- Half of the fore-and-aft member at the bottom and top of a boat's propeller frame. One serves at the bottom to starboard, one at the top to port: 20 a year.
- It stands back to back with a partner of the other hand, with 2 mm flats clamped between them.
- Datum: the front strut's centre line; x runs aft. Heights are from the frame's outer face, and sideways sizes from the face toward the partner.
- Upright face, M3 bolts at height 11.5: strut at x = ±8, motor post at 124 and 142, rear post at 167.
- Level face, M3 bolts 11 mm out: foot at x = 0, guard at 28 and 76, rail at 167.
- Slots in the motor post admit it up to height 23.5.
- Worst load: 5.6 N m entering at the motor post, shared with the partner, between supports at x = 0 and 167.
- Spray.

Bolts come from two directions at right angles, so the natural section is an angle: one leg clamps the uprights, the other takes foot, guard and rail. An extruded 20 x 20 x 1.5 mm angle does it, and its 20 mm web fits the post's slots.

The worst bending is 5.6 x 133 / 167 = 4.5 N m, or 2.2 N m for each angle. With a web hole taken off, the section modulus is about 136 mm³, so the stress is near 16 MPa.

The length is 195 mm, from 18 mm ahead of the strut's centre line to 10 mm behind the last bolt. All nine holes are 3.4 mm. The pattern covers both places: turned over about its length, the bottom starboard piece becomes the top port one.

Sawing and a drill jig suit 20 a year, and anodising protects it from spray.

The model, in CadQuery:

```python
"""Spine. The flange lies along y, the web stands along z. It serves at the bottom to starboard and at the top to port.

Here x runs aft from the boat's transom, so the front strut's centre line, the brief's datum, lies at x = -290.
"""

import cadquery as cq

M3_HOLE = 3.4
ANGLE_T = 1.5
FLAT_T = 2
SPINE, SPINE_FRONT, SPINE_REAR, WEB_HOLE_Z, FLANGE_HOLE_Y = 20, -308, -113, 11.5, 12
STRUT_X = -290
STRUT_BOLT_PITCH = 16
POST_X = -123
MOTOR_POST_X = -157
POST_BOLT_PITCH = 18
POST_BOLTS_X = (MOTOR_POST_X - POST_BOLT_PITCH / 2, MOTOR_POST_X + POST_BOLT_PITCH / 2)
HOOP_X = -238
HOOP_BOLT_PITCH = 48
WEB_BOLTS_X = (STRUT_X - STRUT_BOLT_PITCH / 2, STRUT_X + STRUT_BOLT_PITCH / 2, POST_X)
HOOP_BOLTS_X = (HOOP_X - HOOP_BOLT_PITCH / 2, HOOP_X + HOOP_BOLT_PITCH / 2)


def angle_section(plane, long, short, wall):
    """An L with its outer corner at the origin."""
    return plane.polyline(
        [(0, 0), (long, 0), (long, wall), (wall, wall), (wall, short), (0, short)]
    ).close()


spine = (
    angle_section(cq.Workplane("YZ", origin=(SPINE_FRONT, 0, 0)), SPINE, SPINE, ANGLE_T)
    .extrude(SPINE_REAR - SPINE_FRONT)
    .copyWorkplane(cq.Workplane("XY", origin=(0, 0, ANGLE_T)))
    .pushPoints([(x, FLANGE_HOLE_Y - FLAT_T / 2) for x in (STRUT_X, *HOOP_BOLTS_X, POST_X)])
    .hole(M3_HOLE)
    .copyWorkplane(cq.Workplane("XZ"))
    .pushPoints([(x, WEB_HOLE_Z) for x in (*WEB_BOLTS_X, *POST_BOLTS_X)])
    .hole(M3_HOLE)
)

result = spine
```
